Between a quadcopter's strapped 180 g battery and its metal deck goes a pad that stops the pack from sliding and chafing. From the craft's centre, x forward, the deck's corners are (-74, 0), (-58.5, ±15.3), (4.5, ±27.2) and (18.5, ±23.5), with screw heads 5.7 mm across and 1.65 mm high at (5, ±23) and (-68.8, 0). Straps rise through 18 x 2 mm slots, crosswise at x -24.5, -14.5, 5.5 and 15.5 on the centreline and lengthwise at (-32.5, ±14.8) and (0.5, ±14.8); the deck also has windows with corners (-41.5, ±4.2), (-41.5, ±11.5), (-28.3, ±11.5), (-33.5, ±4.2), and a tail window (-62.3, ±3.2), (-56, ±9.7), (-46, ±11.6). Outdoor use, 300 a year.

Grip and weather resistance suggest EPDM rubber. I take 1.5 mm self-adhesive sheet and cut it by laser, which needs no die for 300 pads and follows the narrow slots.

The edge stays 1.3 to 3 mm inside the deck's sides and front, so a strap or a hand does not catch it and peel it off. At the tail the pad stops just short of the screw. Round the two front screws it has notches of 4 mm radius, which clear the heads by 1.15 mm; their outer corners are rounded to 2 mm so that no sharp tongue lifts.

Slots and windows match the deck's, so no rubber hangs unsupported. The front slot breaks through the pad's edge and becomes an open notch.

The rear lengthwise slots decide how wide the pad is towards the tail. With the outline's corners at (-57.3, ±13), only 0.3 mm of rubber would be left between slot and edge at the slots' rear ends, which the laser can burn through and a strap will tear, and then the strip beside the slot lifts. So the corners lie at (-57.3, ±14.2); that leaves 1.2 mm of rubber there, and the edge still lies at least 1.3 mm inside the deck's.

The screw heads stand 0.15 mm above the pad. A pack up to 40 mm wide, laid lengthwise, passes between them; one laid across can touch the front two.

The part in OpenSCAD (millimetres):

```openscad
// Battery pad.

$fn = 96;

FRONT_POST = [5, 23];
TAIL_POST = [-68.8, 0];
SLOT_L = 18;  // for 16 mm battery straps
SLOT_W = 2;
CROSS_SLOTS_X = [-24.5, -14.5, 5.5, 15.5];
LONG_SLOTS_X = [-32.5, 0.5];
LONG_SLOT_Y = 14.8;
TOP_WINDOW = [[-41.5, 4.2, 1.5], [-41.5, 11.5, 1.5], [-28.3, 11.5, 1.2], [-33.5, 4.2, 2]];
TAIL_WINDOW = [[-62.3, 3.2, 2], [-56, 9.7, 3], [-46, 11.6, 1.8]];
PAD_T = 1.5;
PAD_NOTCH_R = 4;
SHOULDER_R = 2;
PAD_OUTLINE = [[-65, 5.3, 1], [-57.3, 14.2, 6], [4, 24.4, 0], [16.2, 21.5, 5]];  // leaves 1.2 mm of rubber outside the rear lengthwise slots

function xy(c) = [c[0], c[1]];
function unit(v) = v / norm(v);

function other_side(corners) =
    [for (i = [len(corners) - 1 : -1 : 0]) [corners[i][0], -corners[i][1], corners[i][2]]];

function both_sides(half) = concat(half, other_side(half));

// Points of the arc that rounds corner b, on a clockwise path from a to c.
function corner_arc(a, b, c, r) =
    let (
        u = unit(a - b),
        v = unit(c - b),
        half = acos(u * v) / 2,
        inward = unit(u + v),
        centre = b + inward * r / sin(half),
        middle = atan2(-inward[1], -inward[0]),
        sweep = 180 - 2 * half,
        steps = ceil(sweep / 360 * $fn)
    )
    [for (i = [0 : steps])
        let (t = middle + sweep * (0.5 - i / steps))
        centre + r * [cos(t), sin(t)]];

// A shape through clockwise [x, y, radius] corners.
module rounded(corners) {
    n = len(corners);
    polygon([for (i = [0 : n - 1])
        let (b = xy(corners[i]), r = corners[i][2])
        each (r == 0 ? [b] : corner_arc(xy(corners[(i + n - 1) % n]), b, xy(corners[(i + 1) % n]), r))]);
}

module slot() {
    hull()
        for (side = [1, -1])
            translate([side * (SLOT_L - SLOT_W) / 2, 0])
                circle(d = SLOT_W);
}

// Strap slots and windows that the top plate and its pad share.
module deck_openings() {
    for (x = CROSS_SLOTS_X)
        translate([x, 0])
            rotate(90)
                slot();
    for (x = LONG_SLOTS_X, side = [1, -1])
        translate([x, side * LONG_SLOT_Y])
            slot();
    rounded(TOP_WINDOW);
    rounded(other_side(TOP_WINDOW));
    rounded(both_sides(TAIL_WINDOW));
}

// Outward normal of the outline's edge from a to b.
function normal(a, b) = let (d = unit(b - a)) [-d[1], d[0]];

// Centre of the round between the front notch and the edge with normal n,
// behind (side = -1) or ahead (side = 1) of the post.
function shoulder(n, side) =
    let (h = (xy(PAD_OUTLINE[2]) - FRONT_POST) * n - SHOULDER_R)
    FRONT_POST + h * n
        + side * sqrt(pow(PAD_NOTCH_R + SHOULDER_R, 2) - h * h) * [n[1], -n[0]];

// Room for a front screw head, with rounded shoulders.
module front_notch() {
    rear_n = normal(xy(PAD_OUTLINE[1]), xy(PAD_OUTLINE[2]));
    front_n = normal(xy(PAD_OUTLINE[2]), xy(PAD_OUTLINE[3]));
    rear = shoulder(rear_n, -1);
    front = shoulder(front_n, 1);

    translate(FRONT_POST)
        circle(PAD_NOTCH_R);
    difference() {
        polygon([
            FRONT_POST,
            rear,
            rear + 2 * SHOULDER_R * rear_n,
            front + 2 * SHOULDER_R * front_n,
            front
        ]);
        for (centre = [rear, front])
            translate(centre)
                circle(SHOULDER_R);
    }
}

linear_extrude(PAD_T)
    difference() {
        rounded(both_sides(PAD_OUTLINE));

        // room for the screw heads
        front_notch();
        mirror([0, 1])
            front_notch();
        translate(TAIL_POST)
            circle(PAD_NOTCH_R);

        deck_openings();
    }
```
